A stepper motor's rotor has four toothed cores, each a stack of 32 sheets and 16 mm long. This is the repeated sheet: 31 in each core, 6.2 million a year. All sizes are about the shaft's axis.

- Runs in a stator bore of 52.2 mm with a 0.1 mm air gap. The stator's teeth follow a 7.2° pitch, 0.4 of it tooth.
- The stator is stacked from 165 sheets of 0.5 mm, whose middles are otherwise waste.
- Shaft seat 20.03 mm; the cores turn with it and share 8.5 N m.
- Magnet rings, 48 mm outside and 20.2 inside, are glued to the cores' end faces.
- Neighbouring cores are set half a tooth pitch apart.
- A core must stay together while it is handled and pressed on.

The cheapest blank is already there: each stator sheet leaves a disc of the right size and thickness. The same progressive die stamps it from M400-50A, and 128 of the 165 discs per motor are used.

Fifty teeth match the stator's 7.2° pitch, each 0.4 of a pitch wide, about 1.3 mm at the tip. The grooves are 1.5 mm deep with flanks at 10°, so the teeth widen toward their roots, which would otherwise saturate first. One cut separates rotor from stator; grinding the stacked cores to 52 mm then opens the air gap more accurately than a die could.

The 20 mm bore is 0.03 mm smaller than the shaft seat. Four sheets lie over the shaft's run-out; each of the other 124 passes on only 8.5 / 124 = 0.07 N m. Five half-sheared pegs, 2 mm across and 0.25 mm high at radius 19 mm, hold a core together until it is on the shaft. The bore has no key, so the press fixture can set any core half a pitch round and one sheet serves all four.

The part in CadQuery (millimetres):

```python
"""Rotor lamination."""

from math import cos, radians, sin, tan
import cadquery as cq

SHEET = 0.5
ROTOR_D = 52
TEETH, TOOTH_SHARE = 50, 0.4
TOOTH_PITCH = 360 / TEETH
ROTOR_TOOTH_H = 1.5
ROTOR_FLANK = 10  # the teeth widen toward their roots, which would saturate first
LOCK_D, LOCK_H, LOCK_GRIP = 2, 0.25, 0.02  # half-sheared interlocks
ROTOR_LOCK_R = 19
ROTOR_LOCKS = 5
CORE_BORE = 20


def turned(point, angle):
    """A point of the plane, turned about the origin."""
    x, y = point
    a = radians(angle)
    return x * cos(a) - y * sin(a), x * sin(a) + y * cos(a)


def polar(radius, angle):
    return turned((radius, 0), angle)


def lean(height, angle):
    return height * tan(radians(angle))


ROTOR_LOCK_PLACES = [polar(ROTOR_LOCK_R, 90 + k * 360 / ROTOR_LOCKS) for k in range(ROTOR_LOCKS)]


def groove_width(diameter):
    return diameter * sin(radians(TOOTH_PITCH * (1 - TOOTH_SHARE) / 2))


def rotor_outline(diameter=ROTOR_D):
    """Fifty teeth, one of them on the y axis."""
    half, flare = groove_width(ROTOR_D) / 2, lean(ROTOR_TOOTH_H, ROTOR_FLANK)
    groove = [
        (-ROTOR_TOOTH_H, half - flare),
        (-ROTOR_TOOTH_H, flare - half),
        (ROTOR_TOOTH_H, -half - flare),
        (ROTOR_TOOTH_H, half + flare),
        (-ROTOR_TOOTH_H, half - flare),
    ]
    return (
        cq.Sketch()
        .circle(diameter / 2)
        .parray(ROTOR_D / 2, 90 + TOOTH_PITCH / 2, 360, TEETH)
        .polygon(groove, mode="s")
        .reset()
    )


def rotor_blank():
    return rotor_outline().circle(CORE_BORE / 2, mode="s")


blank = rotor_blank()
locks = ROTOR_LOCK_PLACES

sockets = cq.Workplane("XY").pushPoints(locks).circle(LOCK_D / 2).extrude(LOCK_H)
pegs = (
    cq.Workplane("XY", origin=(0, 0, SHEET))
    .pushPoints(locks)
    .circle((LOCK_D + LOCK_GRIP) / 2)
    .extrude(LOCK_H)
)

sheet = cq.Workplane("XY").placeSketch(blank).extrude(SHEET).cut(sockets).union(pegs)

result = sheet
```
